Small shaft, large quantity: 64,000 a year. Each one carries a free-turning roller in a robot wheel.

The roller has a brass bush of 3 mm bore at each end; the bushes occupy 10.5 to 14.5 mm either side of the middle. The axle spans two aluminium tabs, each 1.5 mm thick with a 2.1 mm hole, whose inner faces are 14.75 mm either side of the middle. It must not turn, and must keep the tabs at that distance. The tabs spring apart only slightly when the roller is pushed in sideways. A roller carries 31 N, sometimes all at one end. It runs dry and indoors, and a user should be able to change a roller with a screwdriver.

The axle doubles as the spacer between the tabs, so it is 29.5 mm long and its end faces take the clamping. An M2 thread in each end lets a screw through the tab hold it still, and a screwdriver frees it.

The axles are turned from 304 stainless bar on a sliding-head lathe with a second spindle, which faces, tapers, drills and taps both ends in one cycle. A header would save nothing at 64,000 a year: there is no head to form, and sheared ends are not square enough to clamp the tabs against. The axles are then ground centreless to 2.96 mm, for 0.04 mm of running clearance in the bushes.

The threads are 4.5 mm deep, enough for a 5 mm screw after the tab. They leave a wall of only 0.48 mm, so that is the section to check: 31 N × 2.25 mm from tab to bush centre gives 70 N mm, about 35 MPa.

Each end has a small taper, 0.15 mm in radius over 0.3 mm, that leads the axle in between the tabs.

The part in OpenSCAD (millimetres):

```openscad
// Roller axle.

$fn = 96;
eps = 0.01;

roller_axle_d = 2.96;
roller_axle_length = 29.5;
roller_thread = 4.5;
roller_drill = 6;
axle_lead = [0.15, 0.3];   // radial, along: it leads the axle in between the tabs

// A body of revolution about z, from the [radius, z] corners of its section.
module turned(profile) {
    rotate_extrude() polygon(profile);
}

// A blind tapped hole that goes down from z = 0 and ends in the drill's point.
module tapped_hole(d, pitch, thread, drilled) {
    core = (d - pitch) / 2;
    turned([
        [0, eps], [d / 2, eps], [d / 2, -thread], [core, -thread],
        [core, -drilled], [0, -drilled - 0.6 * core]
    ]);
}

module axle() {
    r = roller_axle_d / 2;
    end = roller_axle_length / 2;
    difference() {
        turned([
            [0, -end], [r - axle_lead[0], -end], [r, axle_lead[1] - end],
            [r, end - axle_lead[1]], [r - axle_lead[0], end], [0, end]
        ]);
        for (flip = [0, 180])
            rotate([flip, 0, 0])
                translate([0, 0, end])
                    tapped_hole(2, 0.4, roller_thread, roller_drill);
    }
}

axle();
```
